A portable robot stands on a removable column, and this part carries it on the floor, inside a 700 mm circle and under 14 kg. Measured from the column's axis, it takes a toe plate 68 mm wide on four M6 screws at x -66.7 and -50.7, y ±22, with two 8 mm dowels at x -58.7, y ±13. A wedge, also 68 wide, stands on two 8 mm dowels at x 39.5, y ±24, and a latch post is held from below by two M8 screws at x 54.5, y ±12. Shut, the latch pulls this post upward with 2.5 kN at x 79. Two carrying handles need M6 threads at x ±66, y ±266. Two M10 floor anchors belong at x 0, y ±26, where the column passes 1 mm above. Standing free, all 41.8 kg may rest on one edge. We need 4,000 a year.

The handles' screws fix a rim at about 274 mm radius, but a solid 10 mm steel disc of that size class weighs over 20 kg. A ring of 592 mm outside and 492 inside, joined by four spokes, weighs 11.7 kg.

I laser-cut it from 10 mm S235, because the outline is flat and needs no tooling. The x spokes are 72 mm wide to carry the 68 mm toe plate and wedge; the y spokes are 62. With all the weight on the rim behind the latch post, the weakest section is at the post's two countersinks, which leave a section modulus of about 730 mm³: 410 × 241 / 730 = 135 MPa from the weight alone. The latch's pull comes on top, 24.5 mm out from the screws: if the plate bore it with no help from the post, that makes (410 × 241 + 2500 × 24.5) / 730 = 219 MPa, still under the 235 yield. Corners of R35 at the ring and R28 at the hub soften the change of section.

The post's screw holes are countersunk from below, so the heads clear the floor. The anchors are countersunk from above, so the column passes over them. Dowel holes are 7.98 mm for a press fit. The laser can't hold that in 10 mm plate, so it cuts them at 7.5 mm, and they are reamed to size together with the toe plate and the wedge.

The part in CadQuery (millimetres):

```python
"""Foot."""

import cadquery as cq

FOOT_R, FOOT_INNER_R, FOOT_T, SPOKE_X_W, SPOKE_Y_W, FOOT_CORNER, HUB_CORNER = 296, 246, 10, 72, 62, 35, 28
COLUMN = 80
SHOE_PIN = (8, 14)
TOE_PIN_Y, WEDGE_PIN_AT = 13, (39.5, 24)
SHOE_PIN_HOLE = SHOE_PIN[0] - 0.02
ANCHOR, ANCHOR_Y = 10, 26  # two countersunk holes under the column, for screwing the foot down
HANDLE_Y = 266
HANDLE_HOLES = 132
TOE_L = 36
TOE_HOLES = (16, 44)
TOE_GAP = 0.7
TOE_X = -(COLUMN + TOE_L) / 2 - TOE_GAP
BLOCK_T = 22
POST_T = 15
POST_HOLES = 24
LATCH_X = COLUMN / 2 + BLOCK_T
THREAD = {2.5: (0.45, 2.05, 2.7), 3: (0.5, 2.5, 3.4), 4: (0.7, 3.3, 4.5), 5: (0.8, 4.2, 5.5), 6: (1, 5, 6.6), 8: (1.25, 6.8, 9), 10: (1.5, 8.5, 11)}
SUNK_HEAD, SUNK_UNDER = 2.24, 0.3  # ISO 10642: the head in diameters, and how far it lies under the face


def grid(dx, dy):
    return [(sx * dx / 2, sy * dy / 2) for sx, sy in ((1, 1), (-1, 1), (-1, -1), (1, -1))]


def handle_points():
    return grid(HANDLE_HOLES, 2 * HANDLE_Y)


def toe_points():
    return [(TOE_X + x, y) for x, y in grid(*TOE_HOLES)]


def keeper_post_points():
    return [(LATCH_X - POST_T / 2, side * POST_HOLES / 2) for side in (1, -1)]


def pin_pair(x, y):
    return [(x, y), (x, -y)]


def shoe_pin_points():
    return pin_pair(TOE_X, TOE_PIN_Y) + pin_pair(*WEDGE_PIN_AT)


def sunk_hole(d):
    """Hole diameter, countersink diameter and countersink angle"""
    return THREAD[d][2], SUNK_HEAD * d + 2 * SUNK_UNDER, 90


def foot_blank():
    windows = (
        cq.Workplane("XY")
        .circle(FOOT_INNER_R)
        .extrude(FOOT_T)
        .cut(cq.Workplane("XY").rect(2 * FOOT_R, SPOKE_X_W).extrude(FOOT_T))
        .cut(cq.Workplane("XY").rect(SPOKE_Y_W, 2 * FOOT_R).extrude(FOOT_T))
    )
    windows = windows.edges("|Z").filter(lambda e: e.Center().Length > FOOT_INNER_R / 2).fillet(FOOT_CORNER)
    windows = windows.edges("|Z").filter(lambda e: e.Center().Length < FOOT_INNER_R / 4).fillet(HUB_CORNER)
    return cq.Workplane("XY").circle(FOOT_R).extrude(FOOT_T).cut(windows)


top = cq.Workplane("XY", origin=(0, 0, FOOT_T))
underside = cq.Workplane("XY").workplane(invert=True)

# the keeper post is screwed from below, and the anchor holes open upward
result = (
    foot_blank()
    .copyWorkplane(top)
    .pushPoints(handle_points() + toe_points())
    .hole(6)
    .pushPoints(shoe_pin_points())
    .hole(SHOE_PIN_HOLE)
    .pushPoints([(0, side * ANCHOR_Y) for side in (1, -1)])
    .cskHole(*sunk_hole(ANCHOR))
    .copyWorkplane(underside)
    .pushPoints(keeper_post_points())
    .cskHole(*sunk_hole(8))
)
```
